A thruster bracket is bolted to the side of a soft plastic frame on an underwater vehicle. This part spreads the screws' force on the frame's far side. One per side, two a year, in seawater.

Datum: x from the vehicle's middle, z up from the hull's axis at x 150.
- The frame is 15 thick and in two halves, which meet at z 0 with a 1 mm gap. The bracket's foot lies on its front face.
- Four M5 screws at x 256 and 273, z ±20, enter from this side and thread into the bracket.
- The thruster gives 34 N fore and aft at x 345.
- The hull's radius is 100, and the fairing's inside is at x 285.
- Behind the frame there is 10 mm for this part and the screw heads, which are 5 high.

Without a plate, an M5 head bears on about 33 mm2 of plastic. At 1 kN of preload that is 30 MPa, more than polyethylene stands. One plate under all four heads spreads 4 kN over about 1,500 mm2, or under 3 MPa.

The thrust acts 80.5 outboard of the screws' middle: 2.7 N m. Over columns 17 apart, two screws each, that adds 80 N a screw, so preload governs.

The plate is 4 thick, which with the heads takes 9 of the 10. It spans z ±28, so it bridges both halves of the frame. Its inner edge follows the hull at a radius of 101, and its outer edge stops at x 280, short of the fairing. It is laser cut from 5052, which stands seawater, with 5.5 holes, and anodised. The outline is symmetrical about z 0, so the same piece turned over fits the other side.

CAD program (FreeCAD, mm):

```python
"""Backing plate, drawn flat: x is the brief's x, y is the brief's z, and z runs through the thickness from its middle."""

import math
import FreeCAD as App
import Part
from FreeCAD import Vector

BASELINE = 300
HULL_X = BASELINE / 2
CLEAR = {2: 2.4, 3: 3.4, 4: 4.5, 5: 5.5, 6: 6.6, 8: 9}
BOTH = (-1, 1)
SHEET = 4
RIB_BRACKET_HOLES = [(x, 20) for x in (256, 273)]  # the bolt that joins the frame's halves runs between the two
BRACKET_HEEL, BACKING_EDGE, BACKING_HALF = 251, 280, 28  # the frame is clamped between the bracket's foot and this plate
BRACKET_HOLES = [(x, s * z) for x, z in RIB_BRACKET_HOLES for s in BOTH]
CORNER = 4


def backing_plan():
    z = -SHEET / 2
    tip_x = HULL_X + math.sqrt((BRACKET_HEEL - HULL_X) ** 2 - BACKING_HALF ** 2)
    corner_x, corner_y = BACKING_EDGE - CORNER, BACKING_HALF - CORNER
    mid = CORNER * math.sqrt(0.5)

    heel_low = Vector(tip_x, -BACKING_HALF, z)
    low_start = Vector(corner_x, -BACKING_HALF, z)
    low_mid = Vector(corner_x + mid, -corner_y - mid, z)
    low_end = Vector(BACKING_EDGE, -corner_y, z)
    high_start = Vector(BACKING_EDGE, corner_y, z)
    high_mid = Vector(corner_x + mid, corner_y + mid, z)
    high_end = Vector(corner_x, BACKING_HALF, z)
    heel_high = Vector(tip_x, BACKING_HALF, z)

    outline = [
        Part.LineSegment(heel_low, low_start),
        Part.Arc(low_start, low_mid, low_end),
        Part.LineSegment(low_end, high_start),
        Part.Arc(high_start, high_mid, high_end),
        Part.LineSegment(high_end, heel_high),
        Part.Arc(heel_high, Vector(BRACKET_HEEL, 0, z), heel_low),
    ]
    return Part.Face(Part.Wire([curve.toShape() for curve in outline]))


plate = backing_plan().extrude(Vector(0, 0, SHEET))
holes = [Part.makeCylinder(CLEAR[5] / 2, SHEET + 2, Vector(x, y, -SHEET / 2 - 1)) for x, y in BRACKET_HOLES]

result = plate.cut(holes)
Part.show(result)
```
